Design the axle on which a prosthetic knee turns. All positions are along the axle from its middle.

The thigh's rotor carries two sealed needle bearings without inner rings, for a 12 mm h5 shaft. Each runs from 3 to 19 mm on its side. The frame's two cheeks have 11.97 mm bores, from 20.55 to 25.7 mm on each side, and must not turn on the axle. Beyond 25.7 mm each cheek has a 16.5 mm recess, 1.5 mm deep. A wafer-head screw, M6 x 10 with a 16 x 1.5 mm head, closes it and keeps the axle from wandering.

The worst load is 7.4 kN across the axle, from the hydraulic brake. The knee turns at every step, for years, and bends to 120 degrees at most. Yearly need: 1000.

The needles run directly on the axle, so its surface has to be as hard as a bearing race. I use bearing steel 100Cr6, turned from bar, hardened and ground to 12 mm h5.

One diameter serves the whole length. In the 11.97 mm cheeks the same ground surface gives a press fit of about 0.03 mm, so no shoulder or key is needed.

Each side carries 3.7 kN. From the middle of a cheek to the middle of a bearing is 12.1 mm, so the moment is 45 N m and the bending stress 45,000 / 170 = 265 MPa. That is low for this steel.

The axle is 51.4 mm long and ends flush with the floors of the recesses, so the screw heads seat on cheek and axle. Each end is tapped M6, 11.6 mm deep for the 10 mm screw. A 0.6 mm chamfer leads the axle through bearings and cheeks.

CAD program (FreeCAD, mm):

```python
"""Knee axle."""

import math
import FreeCAD as App
import Part
from FreeCAD import Vector

LEAD = 0.4
COARSE = {2: 0.4, 2.5: 0.45, 3: 0.5, 4: 0.7, 5: 0.8, 6: 1, 8: 1.25}
AXLE_D = 12
AXLE_FIT = 0.004
CHEEK_Y = 27.2
AXLE_SCREW_THICK = 1.5
AXLE_SCREW_LENGTH = 10
AXLE_CHAMFER = 0.6


def turned(points):
    """A turned piece, from the corners (radius, z) of its half section."""
    corners = [Vector(r, 0, z) for r, z in points]
    face = Part.Face(Part.makePolygon(corners + corners[:1]))
    return face.revolve(Vector(0, 0, 0), Vector(0, 0, 1), 360)


def pilot(d, depth):
    """Diameter and depth of the drill that opens a tapped hole."""
    pitch = COARSE[d]
    return round(d - pitch + 0.001, 2 if d < 3 else 1), depth + 1.6 * pitch


def tapped(at, along, d, depth):
    """The room of a tapped hole, with its lead-in and the point of its drill."""
    drill_d, drill_depth = pilot(d, depth)
    point = drill_d / 2 * math.tan(math.radians(20))
    room = turned([
        (0, 0),
        ((d + LEAD) / 2, 0),
        (d / 2, LEAD / 2),
        (d / 2, depth),
        (drill_d / 2, depth),
        (drill_d / 2, drill_depth),
        (0, drill_depth + point),
    ])
    room.Placement = App.Placement(at, App.Rotation(Vector(0, 0, 1), along))
    return room


AXLE_HALF = CHEEK_Y - AXLE_SCREW_THICK


def axle_profile(d, half):
    r, c = d / 2, AXLE_CHAMFER
    return [(0, -half), (r - c, -half), (r, -half + c), (r, half - c), (r - c, half), (0, half)]


axle = turned(axle_profile(AXLE_D - AXLE_FIT, AXLE_HALF))
for way in (-1, 1):
    axle = axle.cut(tapped(Vector(0, 0, way * AXLE_HALF), Vector(0, 0, -way), 6, AXLE_SCREW_LENGTH + 1.6))

result = axle
Part.show(result)
```
